Belly tray of a cargo quadcopter; the battery hangs under it, and the cargo under the battery. Datum: frame centre, x forward, y left, mm.
- Hung by M3 screws from below at (−12, ±27) and (22, ±27), 4 under the frame.
- Battery underneath, against two glued 3 mm rubber pads with holes for the screw heads at x = −12: x −50 to 14, 132 wide, 780 g, held by two 16 mm straps at y = ±41.
- Three cargo posts below, M3, at (19, 0) and (−55, ±25). A hard landing pulls them down with 330 N in all, centred at x = −10.
- Frame screws above it, heads 5.7, should stay reachable: (−48.2, ±31), (−39.8, ±38), (−29.6, ±8.7), (−21.1, ±15.8), (−11.2, ±15.2), (19.2, ±15.2).
- Dry outdoor use; 300 a year.

Most of the landing load arrives at the front post: 330 × 45 / 74 = 201 N, midway between hanging screws 54 apart. That bends the sheet with 2.7 N m. Counting only the 29 mm strip up to the front edge, less the post's hole, 2 mm sheet sees about 160 MPa, under the 193 of 5052-H32. I choose that alloy because it folds at an inside radius of 2 mm without cracking.

The floor is 183 wide and 83.5 long, laser-cut and then folded. Its side edges turn down and stiffen it, deeper at the rear than at the front, and each ends in a small inward tab. Two rounded ears carry the rear posts behind the floor. At 65 N each they see only 64 MPa, at a root that an access hole narrows.

The straps go round the rear edge and through two slots, 20 × 3, just ahead of the battery. Twelve holes of 6.5 let frame screws out through the tray. Without the rearmost two, the floor's rear edge and the ears would cover the pair at (−48.2, ±31), and those screws couldn't be reached with the tray on. These two holes break out of the rear edge beside the straps. Each strap overhangs the gap by 2 of its 16 mm, so I round the corners there to 1 mm. That leaves 8.9 of the ear's 12 mm at its root, 5.8 from the post: 65 × 5.8 / (8.9 × 2² / 6) = 64 MPa. The pads would still cover half of each hole, so I ask their designer for the same 6.5 hole at (−48.2, ±31), which makes a notch 3 deep in the pad's rear edge.

The part in FreeCAD (millimetres):

```python
"""Tray. z = 0 is the underside of its floor, 6 below the frame's underside; x and y are from the frame centre."""

import math

import FreeCAD as App
import Part
from FreeCAD import Vector

M3_CUT = 3.4
FRONT_ARM, REAR_ARM = (71, 54, 61), (-44, 34.5, 130)
ROOT_PITCH = 29
ROOT_SPREAD = 11
SLOT_W = 3
ARMS = {"front left": (*FRONT_ARM, 3, -1), "front right": (FRONT_ARM[0], -FRONT_ARM[1], -FRONT_ARM[2], 4, 1),
        "rear left": (*REAR_ARM, 72, 1), "rear right": (REAR_ARM[0], -REAR_ARM[1], -REAR_ARM[2], 52, -1)}
TRAY_T, TRAY_R, TRAY_HALF, TRAY_REAR, TRAY_FRONT = 2, 2, 91.5, -50, 33.5
FLANGE_REAR, FLANGE_FRONT, FLANGE_KINK, TAB_TOP, TAB_L = -11, -6.5, -5, -2.5, 4.5
HANGER_X = (-12, 22)
HANGER_Y = 27
ACCESS_D = 6.5
PACK_L = 64
STRAP_W = 16
STRAP_Y = 41
POST_FRONT = 19
POST_REAR = -55
POST_Y = 25
POST_EAR = 6
STACK_X, STACK_PITCH = 4, 30.5  # standard flight stack pattern
LUG_X = 63
LUG_Y = 9


def both_sides(points):
    return [(x, side * y) for x, y in points for side in (1, -1)]


def square(x, pitch):
    return both_sides([(x + pitch / 2, pitch / 2), (x - pitch / 2, pitch / 2)])


def rounded(corners):
    """A face through corners (x, y, z, radius); corners with a radius are right-angled."""
    points = [Vector(*c[:3]) for c in corners]
    radii = [c[3] for c in corners]
    edges = []
    for i, (point, radius) in enumerate(zip(points, radii)):
        following = (i + 1) % len(points)
        back = (points[i - 1] - point).normalize()
        ahead = (points[following] - point).normalize()
        if radius:
            middle = point + (back + ahead) * (radius * (1 - math.sqrt(0.5)))
            edges.append(Part.Arc(point + back * radius, middle, point + ahead * radius).toShape())
        edges.append(Part.makeLine(point + ahead * radius, points[following] - ahead * radii[following]))
    return Part.Face(Part.Wire(edges))


def arm_place(name):
    x, y, heading = ARMS[name][:3]
    return App.Placement(Vector(x, y, 0), App.Rotation(Vector(0, 0, 1), heading))


ROOT_HOLES = both_sides([(0, ROOT_SPREAD / 2), (-ROOT_PITCH, ROOT_SPREAD / 2)])
LUG_HOLES = both_sides([(LUG_X, LUG_Y)])
FRAME_HOLES = [tuple(arm_place(name).multVec(Vector(*p, 0)))[:2] for name in ARMS for p in ROOT_HOLES] + LUG_HOLES
STACK_HOLES = square(STACK_X, STACK_PITCH)
TRAY_HOLES = both_sides([(x, HANGER_Y) for x in HANGER_X])
POST_HOLES = [(POST_FRONT, 0), *both_sides([(POST_REAR, POST_Y)])]
ACCESS_HOLES = [(x, y) for x, y in FRAME_HOLES + STACK_HOLES if TRAY_REAR < x < TRAY_FRONT]  # for the screws that the tray covers


def strap_slots():
    slots = []
    r, half = SLOT_W / 2, (STRAP_W + 1) / 2
    for x, y in both_sides([(TRAY_REAR + PACK_L + SLOT_W / 2, STRAP_Y)]):
        a, b = Vector(x + r, y - half, 0), Vector(x + r, y + half, 0)
        c, d = Vector(x - r, y + half, 0), Vector(x - r, y - half, 0)
        outline = Part.Wire([Part.makeLine(a, b), Part.Arc(b, Vector(x, y + half + r, 0), c).toShape(),
                             Part.makeLine(c, d), Part.Arc(d, Vector(x, y - half - r, 0), a).toShape()])
        slots.append(Part.Face(outline).extrude(Vector(0, 0, TRAY_T)))
    return slots


def tray_ears():
    ears = []
    for x, y in POST_HOLES[1:]:
        x0, x1 = x - POST_EAR, x + 2 * POST_EAR
        y0, y1 = y - POST_EAR, y + POST_EAR
        r = POST_EAR - 1
        ears.append(rounded([(x0, y0, 0, r), (x1, y0, 0, r), (x1, y1, 0, r), (x0, y1, 0, r)]).extrude(Vector(0, 0, TRAY_T)))
    return ears


def hole(x, y, diameter):
    """A cutter through the floor. Its seam faces away from the frame centre, clear of the wall where a hole breaks out."""
    cutter = Part.makeCylinder(diameter / 2, TRAY_T, Vector(math.hypot(x, y), 0, 0))
    return cutter.rotated(Vector(0, 0, 0), Vector(0, 0, 1), math.degrees(math.atan2(y, x)))


outer = TRAY_R + TRAY_T
knee, inner = TRAY_HALF - outer, TRAY_HALF - TRAY_T

tray = rounded([(TRAY_REAR, 0, 0, 0), (TRAY_REAR, inner, 0, TRAY_R), (TRAY_REAR, inner, FLANGE_REAR, 0),
                (TRAY_REAR, TRAY_HALF, FLANGE_REAR, 0), (TRAY_REAR, TRAY_HALF, TRAY_T, outer),
                (TRAY_REAR, 0, TRAY_T, 0)]).extrude(Vector(TRAY_FRONT - TRAY_REAR, 0, 0))

# the flanges are deeper at the rear
below = rounded([(TRAY_REAR, 0, FLANGE_REAR, 0), (FLANGE_KINK, 0, FLANGE_FRONT, 0),
                 (TRAY_FRONT, 0, FLANGE_FRONT, 0), (TRAY_FRONT, 0, FLANGE_REAR, 0)]).extrude(Vector(0, TRAY_HALF, 0))
tray = tray.cut(below)

# inward tab at the flange's front end
tab = rounded([(TRAY_FRONT, inner, FLANGE_FRONT, 0), (TRAY_FRONT, TRAY_HALF, FLANGE_FRONT, 0),
               (TRAY_FRONT + outer, TRAY_HALF, FLANGE_FRONT, outer - 0.001),
               (TRAY_FRONT + outer, knee - TAB_L, FLANGE_FRONT, 0),
               (TRAY_FRONT + TRAY_R, knee - TAB_L, FLANGE_FRONT, 0),
               (TRAY_FRONT + TRAY_R, inner, FLANGE_FRONT, TRAY_R - 0.001)]).extrude(Vector(0, 0, TAB_TOP - FLANGE_FRONT))
tray = tray.fuse(tab).removeSplitter()

tray = tray.fuse(tray.mirror(Vector(0, 0, 0), Vector(0, 1, 0))).removeSplitter()
tray = tray.multiFuse(tray_ears()).removeSplitter()

holes = [hole(x, y, ACCESS_D) for x, y in ACCESS_HOLES]
holes += [hole(x, y, M3_CUT) for x, y in TRAY_HOLES + POST_HOLES]
tray = tray.cut(strap_slots() + holes).removeSplitter()

for x, y in both_sides([(TRAY_REAR - 1.5, POST_Y + POST_EAR + 2)]):  # the rearmost access holes break out here, beside the straps
    spot = Vector(x, y, TRAY_T / 2)
    upright = [e for e in tray.Edges if e.BoundBox.XLength < 0.01 and e.BoundBox.YLength < 0.01]
    upright.sort(key=lambda e: e.CenterOfMass.distanceToPoint(spot))
    tray = tray.makeFillet(1, upright[:2])

result = tray
Part.show(result)
```
